Two circuit boards in a school robot are screwed together, 8.0 mm apart, over five steel bushes that carry power and signals. Children's fingers and stray metal must be kept off those bushes, and the front board wants some backing along that edge. Design the piece that goes between.

Datum: the rear board's front face, on the line of the bushes. They are 5.56 mm across and stand at 0, ±11.43 and ±21.6 mm from the middle, with solder round their feet. Two more solder joints, about 1.4 mm high, lie at ±16.5 mm and 5.6 mm below the line. Chips on the front board begin 6.7 mm above the line, and side panels stand at ±27.5 mm.

The screws must clamp metal on metal: this piece may take none of their pull. It is dropped over the bushes before the front board goes on. 4,000 a year.

The height decides the process. The piece must stay just under 8.0 mm every time, and sheet sold as 8 mm can come out thicker and carry the screws' pull. I mould it in ABS at 7.8 mm, which leaves 0.2 mm free.

It is a shallow box, 54.2 x 11 mm, closed toward the front board and open toward the rear one, so the bushes' solder has room inside. The walls are 1.5 mm thick, even enough to cool without sinks. Five 5.9 mm holes drop over the bushes with about 0.17 mm all round, which also locates the piece.

Two notches in the lower wall, 3.4 mm wide and 2.2 mm high, clear the other solder joints. The mould parts at the open rim, the sides have 1.5 degrees of draft, and the core forms the room, holes and notches, so no slides are needed.

CAD program (build123d, mm):

```python
"""Board spacer."""

import math
from build123d import *

INSIDE_ROUND = 0.5
DRAFT = 1.5
BOARD_R = 3.5
RING_X, RING_Y = (-21.6, -11.43, 0, 11.43, 21.6), 8  # the bushes: across from the middle, and up from the rear board's lower edge
BUSH_L = 8  # the front board is screwed down on the bushes' tops
SPACER_T = BUSH_L - 0.2  # it covers the live bushes and backs the front board, but takes none of the screws' pull
SPACER_L, SPACER_H, SPACER_WALL, SPACER_HOLE, SPACER_NOTCH = 54.2, 11, 1.5, 5.9, (3.4, 2.2)
HOLDER_L = 51
HOLDER_Y = 26
HOLDER_WALL = 1.5
HOLDER_END = HOLDER_L / 2 - HOLDER_WALL
HOLDER_PIN_D = 0.8
HOLDER_PIN_X = (RING_X[3] + RING_X[4]) / 2  # between two bushes
HOLDER_PIN_Y = HOLDER_Y - HOLDER_END + HOLDER_PIN_D / 2
SIDES = (-1, 1)  # either side of the middle
BASE = (Align.CENTER, Align.CENTER, Align.MIN)


def spacer_block(wall=0):
    """The spacer's outside, or the room within a wall of it."""
    with BuildSketch(mode=Mode.PRIVATE) as rim:
        RectangleRounded(SPACER_L - 2 * wall, SPACER_H - 2 * wall, BOARD_R - wall)
    return drafted(rim.sketch.face(), 0, SPACER_T - wall, INSIDE_ROUND + SPACER_WALL - wall)


def drafted(face, z, amount, edge=0):
    """A face at height z drawn out by amount, with the mould's draft and a rounded far edge."""
    start = Plane((0, 0, z), x_dir=(1, 0, 0), z_dir=(0, 0, math.copysign(1, amount)))
    with BuildPart(mode=Mode.PRIVATE) as solid:
        with BuildSketch(Plane.XY.offset(z)):
            add(face)
        extrude(amount=amount)
        draft(solid.faces().filter_by(Plane.XY, reverse=True), start, DRAFT)
        if edge:
            fillet(solid.faces().sort_by(Axis(start.origin, start.z_dir))[-1].edges(), edge)
    return solid.part


with BuildPart() as spacer:  # open toward the rear board, over the bushes' solder
    add(spacer_block())
    add(spacer_block(SPACER_WALL), mode=Mode.SUBTRACT)
    with Locations(*[(x, 0) for x in RING_X]):
        Cylinder(SPACER_HOLE / 2, SPACER_T, align=BASE, mode=Mode.SUBTRACT)
    with Locations(*[(side * HOLDER_PIN_X, HOLDER_PIN_Y - RING_Y) for side in SIDES]):  # room for the two other solder joints
        Box(SPACER_NOTCH[0], 3 * SPACER_WALL, SPACER_NOTCH[1], align=BASE, mode=Mode.SUBTRACT)

result = spacer.part
```
